The moving iron of a breaker's trip magnet needs a guide that also insulates it from the coil. The coil is at mains voltage, has a 6.4 mm inside and warms up in service.

Measure down from the upper end, which is flush with the yoke's upper face. The yoke has 6.25 mm holes there and again between 16.1 and 17 mm down. A steel core enters from above, 5.55 mm long. Its top 2.7 mm is 4.53 mm across and knurled, the rest 4.2 mm, and its flange closes the end. It must stay put without glue.

Below it slides a plunger, 4.0 mm across and 7.6 mm long, with a stroke of 3.7 mm. The guide must catch it at the bottom when it drops back. Each breaker has two poles with one magnet each, which makes 1,000,000 guides a year.

Guide, insulation and bottom stop fit in one moulded cup. I use PBT with 30% glass, flame retardant: it keeps its size in warmth and hardly takes up moisture, so the plunger won't seize.

Core, stroke and plunger add up to 16.85 mm. With a 1.2 mm floor the cup is 18.05 mm long. Outside it measures 6.2 mm at the open end, to fit yoke and coil, and narrows to 5.86 mm at the bottom. The bore tapers too, down to 4.2 mm at the floor, so the plunger always has at least 0.1 mm on each side. Both tapers are a little over half a degree, enough to strip the cup off its long core pin.

The side wall stays between 0.82 and 0.85 mm. It fills evenly and puts solid plastic between coil and iron.

The top 3 mm of the bore is straight, at 4.5 mm. There the core's 4.53 mm knurled part presses in and holds.

The part in CadQuery (millimetres):

```python
"""Coil tube. z = 0 is the outside of its closed lower end; the open upper end, from which the brief measures down, is at z = 18.05."""

import cadquery as cq

TUBE_D, TUBE_BORE, TUBE_SEAT, TUBE_Z, TUBE_FLOOR = 6.2, 4.2, 4.5, (35.6, 53.65), 1.2

length = TUBE_Z[1] - TUBE_Z[0]

# A round piece from its half section (radius, height).
result = (
    cq.Workplane("XZ")
    .polyline([
        (0, 0),
        (TUBE_D / 2 - 0.17, 0),
        (TUBE_D / 2, length),
        (TUBE_SEAT / 2, length),
        (TUBE_SEAT / 2, length - 3),
        (TUBE_BORE / 2, TUBE_FLOOR),
        (0, TUBE_FLOOR),
    ])
    .close()
    .revolve(360, (0, 0, 0), (0, 1, 0))
)
```
